Please design the cam that turns hip movement into spring travel in a walking aid. It rides on the thigh lever and turns with it.

A roller, 13 mm across and 5 mm wide, is pressed straight toward the hip axis. Its centre stands 24.5 mm from the axis at rest and may rise 10 mm. The spring force reaches 254 N at full rise. The roller must rise between 30° of flexion and 30° of extension, as evenly as possible, and stay at rest from 30° to 110° of flexion. On the left lever it touches at an angle of flexion minus 20°.

The left lever has a 22 mm spigot with a flat 10 mm from the axis at 270°, and M3 threads on a 14.5 mm radius at 105, 225 and 345°. The right lever is its mirror image.

It is greased and makes 2.7 million strides. Two per product, 10,000 a year.

At rest the roller's centre is 24.5 mm out, so the base radius is 24.5 - 6.5 = 18 mm. The track rises 10 mm over 60°, with blends of 20° at the foot and 15° at the nose. Between them it climbs 13.5 mm per radian, and the pressure angle stays below 27°.

The roller presses on the nose with roughly 700 MPa, so the track must be hard. Sintered steel, hardened and filled with oil, suits that. At 10,000 a year a pressing die forms the profile and holes without cutting; both faces are then ground.

The plate is flat and 5 mm thick, as wide as the roller. Turned over, it serves the right lever. The screw holes stand askew to the flat, so on either lever a cam put on the wrong way up misses every thread by 7.5 mm. About 1.8 mm of metal remains on each side of the 3.3 mm holes where they meet the base circle.

The part in build123d (millimetres):

```python
"""Cam. Flat, so that it serves the right side turned over; on either arm it takes its screws one way up only."""

from math import asin, atan2, cos, degrees, radians, sin
from build123d import *

HIP_RANGE = (-30, 110)
ROLLER = (4, 13, 5, 6.9)
CAM_BASE, CAM_LIFT, CAM_T, CAM_PLAY = 18, 10, 5, 0.2
CAM_START, CAM_BLENDS, CAM_DWELL = 30, (20, 15), 8  # flexion at which it begins to lift; blends at foot and nose
CAM_SCREW_R, CAM_SCREW_ANGLES, CAM_SCREW_HOLE = 14.5, (105, 225, 345), 3.3  # askew to the key flat: on a cam that lies the wrong way up, no hole meets its thread
ROLLER_X = CAM_BASE + ROLLER[1] / 2
SOCKET_ANGLE = 70  # forward of plumb, standing
HUB_SPIGOT = 22
HUB_FLAT = 10


def polar(radius, angle):
    return Vector(radius * cos(radians(angle)), radius * sin(radians(angle)))


def lift(flexion):
    """The follower's lift and its slope in mm a degree: even, with a blend at each end."""
    span, (foot, nose) = CAM_START - HIP_RANGE[0], CAM_BLENDS
    rate = CAM_LIFT / (span - (foot + nose) / 2)
    angle = min(max(CAM_START - flexion, 0), span)
    if angle < foot:
        return rate * angle**2 / (2 * foot), rate * angle / foot
    if angle > span - nose:
        return CAM_LIFT - rate * (span - angle) ** 2 / (2 * nose), rate * (span - angle) / nose
    return rate * (angle - foot / 2), rate


def cam_point(flexion):
    """Where the roller touches the cam, in the arm's frame."""
    rise, slope = lift(flexion)
    angle = flexion + SOCKET_ANGLE - 90
    return polar(ROLLER_X + rise, angle) - polar(ROLLER[1] / 2, angle + degrees(atan2(degrees(slope), ROLLER_X + rise)))


def hub_spigot(play=0):
    with BuildSketch() as section:
        Circle((HUB_SPIGOT + play) / 2)
        with Locations((0, -HUB_FLAT - play / 2)):
            Rectangle(HUB_SPIGOT, HUB_SPIGOT, align=(Align.CENTER, Align.MAX), mode=Mode.SUBTRACT)
    return section.sketch


CAM_SCREWS = [polar(CAM_SCREW_R, angle) for angle in CAM_SCREW_ANGLES]


def cam_outline():
    foot, nose = (flexion + SOCKET_ANGLE - 90 for flexion in (CAM_START, HIP_RANGE[0]))
    tip_r = 3
    tip = polar(CAM_BASE + CAM_LIFT - tip_r, nose - CAM_DWELL)
    back = nose - CAM_DWELL - 90 + degrees(asin((CAM_BASE - tip_r) / tip.length))
    with BuildSketch() as section:
        with BuildLine():
            flank = Spline(*[cam_point(f) for f in range(HIP_RANGE[0], CAM_START + 1, 3)], tangents=(polar(1, nose + 90), polar(1, foot + 90)))
            ThreePointArc(flank @ 1, polar(CAM_BASE, foot + 120), polar(CAM_BASE, back))
            Line(polar(CAM_BASE, back), tip + polar(tip_r, back))
            RadiusArc(tip + polar(tip_r, back), polar(CAM_BASE + CAM_LIFT, nose - CAM_DWELL), -tip_r)
            RadiusArc(polar(CAM_BASE + CAM_LIFT, nose - CAM_DWELL), flank @ 0, -CAM_BASE - CAM_LIFT)
        make_face()
    return section.sketch


with BuildPart() as part:
    with BuildSketch():
        add(cam_outline())
        add(hub_spigot(CAM_PLAY), mode=Mode.SUBTRACT)
        with Locations(*CAM_SCREWS):
            Circle(CAM_SCREW_HOLE / 2, mode=Mode.SUBTRACT)
    extrude(amount=CAM_T / 2, both=True)

result = part.part
```
